A patrol robot's thin top deck spans between two upright side plates. This member supports the deck from below and keeps the plates apart.
- Side plates: 4 mm aluminium, inner faces 542 mm apart, outer faces 550. Their top edges, level with the deck's underside, may be notched up to 20 mm deep.
- Load from above: a hand leaning with 300 N at mid-span.
- Load from the wheels: a shock of 1,000 N acts 46.5 mm outboard of a plate's middle. The plate is held at the floor, 270 mm below this member.
- Cable clips on 3.9 mm tapping screws sit 40 mm either side of the middle, 11 mm under the deck.
- It becomes part of a welded aluminium shell.
- Quantity: 200 a year.

A flat bar on edge does both jobs: 4 mm 5052-H32, 30 mm deep, laser cut. The alloy welds to the side plates.

Under 300 N at mid-span the bending stress is 300 × 542 / 4 / 600 = 68 MPa, and the bar sags 1.6 mm if its ends are taken as free to turn. The wheel shock pushes along it with 1,000 × 46.5 / 270 = 172 N. It would buckle sideways at about 376 N.

Each end has a tab 15 mm deep that fills a notch in the side plate and ends flush with the outer face. The tabs set the member's place and height before welding, and the seam can be ground flat. The two clip holes are 3.2 mm, pilots for the tapping screws. They lie 4 mm from mid-depth, where bending stress is low.

The part in CadQuery (millimetres):

```python
"""Cross member. The origin is under the deck; x runs across and y up."""

import cadquery as cq

BODY_W = 550
PLATE = 4
RIB_H = 30
RIB_TAB = 15
CLIP_X, CLIP_DOWN, CLIP_PILOT = 40, 11, 3.2


def grid(pitch, x=0, y=0):
    """The corners of a hole pattern about (x, y); two holes if one pitch is 0."""
    return sorted({(x + a * pitch[0] / 2, y + b * pitch[1] / 2) for a in (-1, 1) for b in (-1, 1)})


RIB_PILOTS = grid((2 * CLIP_X, 0), 0, -CLIP_DOWN)

rib = (
    cq.Workplane("XY")
    .center(0, -RIB_H / 2)
    .rect(BODY_W - 2 * PLATE, RIB_H)
    .extrude(PLATE)
)
tabs = (
    cq.Workplane("XY")
    .center(0, -RIB_TAB / 2)
    .rect(BODY_W, RIB_TAB)
    .extrude(PLATE)
)
pilots = (
    cq.Workplane("XY")
    .pushPoints(RIB_PILOTS)  # for the cable clips
    .circle(CLIP_PILOT / 2)
    .extrude(PLATE)
)

result = rib.union(tabs).cut(pilots)
```
